- Carries the upper nut of a vertical ball screw shaft in a robot's forearm, in line with a lower nut that is already fixed.
- Datum: shaft axis, in the plane of four cast bosses; x runs to the rear.
- Bosses: 14 mm across, M5 threads at (27, ±40) and (47, ±44). They may lie a few tenths of a millimetre off the lower nut's axis.
- Nut: body 48, reaching 21 below its flange; flange 64 with six M4 clearance holes on 56, the first on the x axis. A pulley below it ends 14.8 under the bosses' plane.
- A stop housing, 79 across, stands on top round the nut, with M4 screws at (11, ±33.8).
- Load: 750 N either way in work; 7 kN down through the housing in an overrun.
- Room: radius 39.3 in front, y = ±44.8 at x = 18, ±51.8 at x = 55; rear limit x = 57.
- 400 a year, in a dry housing.

The shaft stands in front of all four bosses, so the plate is a cantilever. In an overrun 7 kN act 20 mm ahead of the front bosses' edge. The weakest section crosses the screw holes 12.5 mm behind the axis, where about 33 mm of metal is left; at 12 mm thick that is 87,500 / 800 = 110 MPa, comfortable for 6061-T6. The thickness also lifts the nut, whose lower end clears the pulley by 5.8 mm.

Dowels would lock in the bosses' error. I make the four mounting holes 6 mm for M5 screws with washers, so the plate floats 0.5 mm each way. The shaft, stroked by hand, draws it into line before the screws are tightened.

Floating cures offset but not tilt. The blank is therefore laser-cut from 15 mm plate and faced on both sides, and the 48 mm seat is bored in the same set-up as the nut's face. The outline tapers toward the front to stay inside the housing. Eight M4 threads take the nut and the stop housing.

The model, in CadQuery:

```python
"""Screw nut plate. Faced on both sides, so that the screw nut stands square. The quill, stroked by hand, draws it into line with the spline nut."""

import math
import cadquery as cq


def polar(r, angle, centre=(0, 0)):
    return centre[0] + r * math.cos(math.radians(angle)), centre[1] + r * math.sin(math.radians(angle))


def both(*points):
    """Each point, and its twin across the middle plane."""
    return [(x, side * y) for x, y in points for side in (1, -1)]


def whole(half):
    """An outline from its half."""
    return half + [(x, -y) for x, y in half[::-1]]


def seen_from(origin, points):
    return [(x - origin[0], y - origin[1]) for x, y in points]


OUTER_L = 250
LEAD_IN = 0.5                                  # chamfer on bores, spigots and shaft ends
QUILL = (-OUTER_L, 0)
NUT_D = 48
NUT_PCD = 56
NUT_SCREWS = 6
PLATE_CORNER = 6
NUT_PLATE_T = 12
NUT_PLATE_PADS = both((-223, 40), (-203, 44))
NUT_PLATE_HOLE = 6                             # for M5: the plate floats 0.5 each way until it is screwed down
NUT_PLATE = [(-288, 9), (-280, 25), (-266, 36), (-232, 43.5), (-195, 50.5)]       # half of its outline
WELL_SCREWS = both(polar(35.5, 72))


plate = (
    cq.Workplane("XY")
    .polyline(seen_from(QUILL, whole(NUT_PLATE)))
    .close()
    .extrude(NUT_PLATE_T)
    .edges("|Z")
    .fillet(PLATE_CORNER)
    .faces(">Z")
    .workplane(origin=(0, 0, 0))
    .cskHole(NUT_D, NUT_D + 2 * LEAD_IN, 90)
    .polarArray(NUT_PCD / 2, 0, 360, NUT_SCREWS)
    .hole(4)
    .pushPoints(WELL_SCREWS)
    .hole(4)
    .pushPoints(seen_from(QUILL, NUT_PLATE_PADS))
    .hole(NUT_PLATE_HOLE)
)

result = plate
```
